Between the floor and the neck of a copper kettle, this part holds the water. Heights are from the underside of its foot, radii from the kettle's axis.

- Floor: a folded edge grips a flat foot flange, 0.6 mm thick, between 242.8 and 247.8 mm diameter.
- Neck: a ring of 79.4 mm bore, foot at 92.1 mm. Inside its foot runs a round groove of 1.6 mm radius, centred at radius 40.1 mm and height 94.5 mm. Its butt joint is opposite the spout.
- Spout tube: its axis passes radius 112.5 mm at height 67.2 mm, leaning out 18.5 degrees. It is 24 mm across there, 0.11 mm wider per mm downward.
- Spout saddle: runs inward from that point, falling 15 degrees. Round back of 12.1 mm outside radius; cheeks below spread 4 degrees each.
- At least 1.5 L below the spout opening; at most 400 g.
- Lift: 100 N through the neck.
- Boiling drinking water.
- 400 a year, no forming dies.

Foot and neck diameters and the height between them fix a cone at 48.5 degrees. A true cone unrolls flat, so it can be cut by laser and rolled without dies. Half-hard copper, 0.6 mm thick, keeps it under 400 g; 0.8 mm would not. The inside is tinned.

The foot turns out into the flange that the floor grips. The top is annealed and hammered out into the neck's groove, then runs 1 mm up the bore, so the lift hangs on a hook and not on solder.

The side seam is a 3 mm lap opposite the spout, far from the hole. Near both ends its edges only butt, which leaves a single thickness to fold. That butt sits 3 mm beside the neck's, so each is backed by whole sheet.

One plain hole takes both spout pieces with 0.5 mm of play. Its top is about 67 mm up, which leaves 1.8 L below it.

CAD program (FreeCAD, mm):

```python
"""Body."""

from math import acos, cos, degrees, radians, sin

import FreeCAD as App
import Part
from FreeCAD import Vector

T = 0.6  # copper Cu-DHP: the cone half-hard, R240, the spout soft, R220
BASE_T = 0.8
NECK_T = 0.8
LAP, GAP = 3, 0.1  # overlap and play of a soldered joint
SEAM_W = 2.5
BASE_D = 250
FOOT_D, SLOPE = 242, 48.5
SEAM_ENDS = (0.01, 0.99)  # where the cone's lap ends, as shares of its wall
STAGGER = 3  # the cone's butts lie beside the neck's, so that each is backed by the other piece
NECK_D, NECK_H = 81, 44
BEAD_R, CREASE_R = 2, 1.1
SPIGOT_END = 1  # the cone's spigot lines the bead and ends this far above it
ELBOW = Vector(112.5, 0, 68)  # where the axes of the spout's two pieces cross; this height is from the floor's underside, BASE_T below the foot
ELBOW_D, TIP_D, SPOUT_L = 24, 16.5, 69
SPOUT_LEAN = 18.5
DUCT_R, DUCT_RISE, SPLAY = 11.5, 15, 4  # the lower spout: inside of its back, its slope, its cheeks' spread
OUTLET_PLAY = 0.5
FLANGE_R = BASE_D / 2 - BASE_T - T / 2
WALL_R, LIP_R = (NECK_D - NECK_T) / 2, (T + NECK_T) / 2 + GAP
SLANT = (FOOT_D / 2 - WALL_R) / cos(radians(SLOPE))
CREASE = degrees(acos(CREASE_R / (BEAD_R + CREASE_R)))
TAPER = (ELBOW_D - TIP_D) / 2 / SPOUT_L
SPOUT_AT = App.Placement(ELBOW, App.Rotation(Vector(0, 1, 0), SPOUT_LEAN))
DUCT_AT = App.Placement(ELBOW, App.Rotation(Vector(0, 1, 0), 90 - DUCT_RISE))


def polar(centre, radius, angle):
    return (centre[0] + radius * cos(radians(angle)), centre[1] + radius * sin(radians(angle)))


def line(start, end):
    """A straight edge between two points (r, z)."""
    return Part.LineSegment(Vector(start[0], 0, start[1]), Vector(end[0], 0, end[1])).toShape()


def bend(centre, radius, start, end):
    """An arc about a point (r, z), between two angles."""
    points = [polar(centre, radius, angle) for angle in (start, (start + end) / 2, end)]
    return Part.Arc(*[Vector(r, 0, z) for r, z in points]).toShape()


def bar(outline, length):
    """A straight bar along z, from its outline in x and y."""
    points = [Vector(x, y, 0) for x, y in outline]
    return Part.Face(Part.makePolygon(points + points[:1])).extrude(Vector(0, 0, length))


def side_seam(body, foot, top, t, width, butt=0):
    """The soldered lap opposite the spout, between two points (r, z): one edge is stepped in under the other.

    Beyond them its corners are notched and the edges butt, so that only one thickness runs into the folds.
    """
    start, end = Vector(-foot[0], 0, foot[1]), Vector(-top[0], 0, top[1])
    along, side = end - start, Vector(0, 1, 0)
    across, length = App.Placement(start, App.Rotation(side, along.cross(side), along, "ZXY")), along.Length
    lap = bar([(LAP, 0), (-width, 0), (-width, -t / 2), (0, -1.5 * t - GAP), (LAP, -1.5 * t - GAP)], length)
    groove = bar([(0, t), (-width, t), (-width, t / 2), (0, -t / 2 - GAP)], length)
    notches = [
        Part.makeBox(GAP, NECK_H, NECK_H, Vector(-butt - GAP / 2, -NECK_H / 2, z))
        for z in (-NECK_H, length)
    ]
    for piece in [lap, groove] + notches:
        piece.Placement = across
    body = body.fuse(lap).cut(groove)
    for notch in notches:
        body = body.cut(notch)
    return body.removeSplitter()


def spout_radius(z):
    return ELBOW_D / 2 - TAPER * z


def spout_room(play):
    """The upper spout's taper as a solid, in its place."""
    cone = Part.makeCone(
        spout_radius(-SPOUT_L) + play, TIP_D / 2 + play, 2 * SPOUT_L, Vector(0, 0, -SPOUT_L)
    )
    cone.Placement = SPOUT_AT
    return cone


def duct_room(wall):
    """The lower spout as a solid, in its place, ending at the upper spout's axis."""
    radius = DUCT_R + wall
    # Across the lower spout: cheek, round back, cheek.
    back = polar((0, 0), radius, 90 + SPLAY)
    cheek = polar(back, SPOUT_L, SPLAY)
    cheek_1, back_1 = Vector(cheek[0], cheek[1], -SPOUT_L), Vector(back[0], back[1], -SPOUT_L)
    cheek_2, back_2 = Vector(cheek[0], -cheek[1], -SPOUT_L), Vector(back[0], -back[1], -SPOUT_L)
    outline = Part.Wire([
        Part.LineSegment(cheek_1, back_1).toShape(),
        Part.Arc(back_1, Vector(-radius, 0, -SPOUT_L), back_2).toShape(),
        Part.LineSegment(back_2, cheek_2).toShape(),
        Part.LineSegment(cheek_2, cheek_1).toShape(),
    ])
    duct = Part.Face(outline).extrude(Vector(0, 0, 2 * SPOUT_L))
    duct.Placement = DUCT_AT
    size = 4 * SPOUT_L
    front = Part.makeBox(size, size, size, Vector(0, -size / 2, -size / 2))
    front.Placement = SPOUT_AT
    return duct.cut(front)


# Centres of the body line's bends, as (r, z)
foot = (FOOT_D / 2, T / 2 + LIP_R)
lip = polar(foot, SLANT, 180 - SLOPE)
bead = (lip[0], lip[1] + BEAD_R)
crease = polar(bead, BEAD_R + CREASE_R, CREASE)
spigot_r, spigot_top = crease[0] - CREASE_R - LIP_R, crease[1] + SPIGOT_END

# Up the body: the flange in the base's fold, the wall, and the spigot that is swaged into the neck's bead.
profile = Part.Wire([
    line((FLANGE_R, 0), (FOOT_D / 2, 0)),
    bend(foot, LIP_R + T / 2, -90, -90 - SLOPE),
    line(polar(foot, LIP_R + T / 2, -90 - SLOPE), polar(lip, LIP_R + T / 2, 270 - SLOPE)),
    bend(lip, LIP_R + T / 2, 270 - SLOPE, 90),
    bend(bead, BEAD_R - LIP_R - T / 2, -90, CREASE),
    bend(crease, CREASE_R + LIP_R + T / 2, 180 + CREASE, 180),
    line((spigot_r - T / 2, crease[1]), (spigot_r - T / 2, spigot_top)),
    line((spigot_r - T / 2, spigot_top), (spigot_r + T / 2, spigot_top)),
    line((spigot_r + T / 2, spigot_top), (spigot_r + T / 2, crease[1])),
    bend(crease, CREASE_R + LIP_R - T / 2, 180, 180 + CREASE),
    bend(bead, BEAD_R - LIP_R + T / 2, CREASE, -90),
    bend(lip, LIP_R - T / 2, 90, 270 - SLOPE),
    line(polar(lip, LIP_R - T / 2, 270 - SLOPE), polar(foot, LIP_R - T / 2, -90 - SLOPE)),
    bend(foot, LIP_R - T / 2, -90 - SLOPE, -90),
    line((FOOT_D / 2, T), (FLANGE_R, T)),
    line((FLANGE_R, T), (FLANGE_R, 0)),
])
body = Part.Face(profile).revolve(Vector(0, 0, 0), Vector(0, 0, 1), 360)

# a plain hole, whose top is the mark to fill to
body = body.cut(spout_room(OUTLET_PLAY).translated(Vector(0, 0, -BASE_T)))
body = body.cut(duct_room(T + OUTLET_PLAY).translated(Vector(0, 0, -BASE_T)))

wall_foot = polar(foot, LIP_R, -90 - SLOPE)
seam_foot, seam_top = (polar(wall_foot, u * SLANT, 180 - SLOPE) for u in SEAM_ENDS)
result = side_seam(body, seam_foot, seam_top, T, SEAM_W, STAGGER)
Part.show(result)
```
